- The left arm of a balancing figure. A hand poses it, all the way round, and it then carries 10 g without sinking. 50 a year.
- Datum: the shoulder axis, at the torso's boss face; outward is away from the body.
- On the axis stands a brass sleeve, 4 mm across and 3 long, then a washer 6 x 0.5 mm and an M3 button head 5.7 across and 1.65 high.
- A rubber ring, 4 mm inside with 2 mm cord, lies round the sleeve against the boss. Pressed to 1.5 mm it pushes with about 35 N.
- The head's side is 1.5 mm inward of the datum. It reaches 36.1 up, 5 forward and 9.4 back, with the top side edge rounded 1.6.
- The wheel starts 14.5 mm outward; the motor housing's top is 56.8 mm below.
- In a fall the hand may hit the floor.

The ring needs a defined squeeze, so the washer's seat lies 2.7 mm from the arm's inner face. With the 3 mm sleeve that holds the arm 0.3 mm off the boss. A recess 9 mm wide and 1.2 deep then leaves the ring its 1.5 mm. The bore is 4.3 mm, to turn freely on the sleeve, and the screw head sits below the outer face.

Friction of some 0.08 N m holds 10 g at 43 mm, which needs 0.004. In a fall the shoulder can slip before the arm breaks.

The arm is one print with a fixed 65° bend, so a load rests in the crook. The hand is an open claw 10 mm across, wider than the 5.4 mm arm and so reaching inward over the head's side. Its centre runs 41 mm from the axis, and the part that reaches over the head's side comes as near as 37.5; the head's furthest corner is at 37.3 even before its edge is rounded, so the claw clears it narrowly.

PETG is printed with the upper arm level and the claw up. Both friction faces are then upright walls that no support touches.

CAD program (OpenSCAD, mm):

```openscad
// Left arm. The origin lies on the shoulder's axis in the face toward the torso; the upper arm points to -y.

$fn = 96;
eps = 0.01;

M3_SINK = 6.4;
SLEEVE_D = 4;
SLEEVE_L = 3;
PIVOT_PLAY = 0.3;
SLEEVE_LEAD_IN = 0.4;
RING_PRESSED = 1.5;
RING_ROOM_D = 9;
ARM_GAP = 0.3;
ARM_T = 5.4;
ARM_W = 6;
ARM_BOSS_D = 11;
ELBOW_D = 12;
ARM_SEAT = SLEEVE_L - ARM_GAP;  // from the arm's inner face to the washer
UPPER_ARM = 25;  // each arm is one print
FOREARM = 23.5;
ELBOW_BEND = 65;
HAND_D = 10;  // the claw clears the crown as the arm swings
HAND_BORE = 6.4;
HAND_OPEN = 120;
HAND_TIP = 0.6;
FINGER_END = 1;

// from the elbow to the fingertips
tip_r = HAND_D / 2 - HAND_TIP;
reach = FOREARM + tip_r * cos(HAND_OPEN / 2 + asin(HAND_TIP / tip_r)) + HAND_TIP;

// At the elbow, in the arm's middle: x along the forearm, z square to it in the plane of the arm.
module at_forearm() {
    translate([ARM_T / 2, -UPPER_ARM, 0])
        rotate([-ELBOW_BEND, 0, 0])
            rotate([0, 0, -90])
                children();
}

module claw() {
    spread = HAND_D * tan(HAND_OPEN / 2);
    offset(r = HAND_TIP) offset(delta = -HAND_TIP)
        difference() {
            circle(d = HAND_D);
            circle(d = HAND_BORE);
            polygon([[0, 0], [HAND_D, -spread], [HAND_D, spread]]);
        }
}

// forearm and open claw
module hand() {
    difference() {
        translate([0, -ARM_T / 2]) square([FOREARM, ARM_T]);
        translate([FOREARM, 0]) circle(d = HAND_BORE);
    }
    translate([FOREARM, 0]) claw();
}

module forearm() {
    intersection() {
        linear_extrude(ARM_W + 2 * eps, center = true) hand();
        // the fingers' ends are rounded
        rotate([90, 0, 0])
            linear_extrude(2 * HAND_D, center = true)
                offset(r = FINGER_END)
                    square([2 * (reach - FINGER_END), ARM_W - 2 * FINGER_END], center = true);
    }
}

module upper_arm() {
    rotate([90, 0, 90])
        linear_extrude(ARM_T) {
            circle(d = ARM_BOSS_D);
            translate([-UPPER_ARM, -ARM_W / 2]) square([UPPER_ARM, ARM_W]);
            translate([-UPPER_ARM, 0]) circle(d = ELBOW_D);
        }
}

// recess for the O-ring, lead-in, sleeve bore and room for the screw's washer
module shoulder_bore() {
    bore_r = (SLEEVE_D + PIVOT_PLAY) / 2;
    ring_depth = RING_PRESSED - ARM_GAP;
    rotate([0, 90, 0])
        rotate_extrude()
            polygon([
                [0, -eps],
                [RING_ROOM_D / 2, -eps],
                [RING_ROOM_D / 2, ring_depth],
                [bore_r + SLEEVE_LEAD_IN, ring_depth],
                [bore_r, ring_depth + SLEEVE_LEAD_IN],
                [bore_r, ARM_SEAT],
                [M3_SINK / 2, ARM_SEAT],
                [M3_SINK / 2, ARM_T + eps],
                [0, ARM_T + eps]
            ]);
}

difference() {
    union() {
        at_forearm() forearm();
        upper_arm();
    }
    shoulder_bore();
}
```
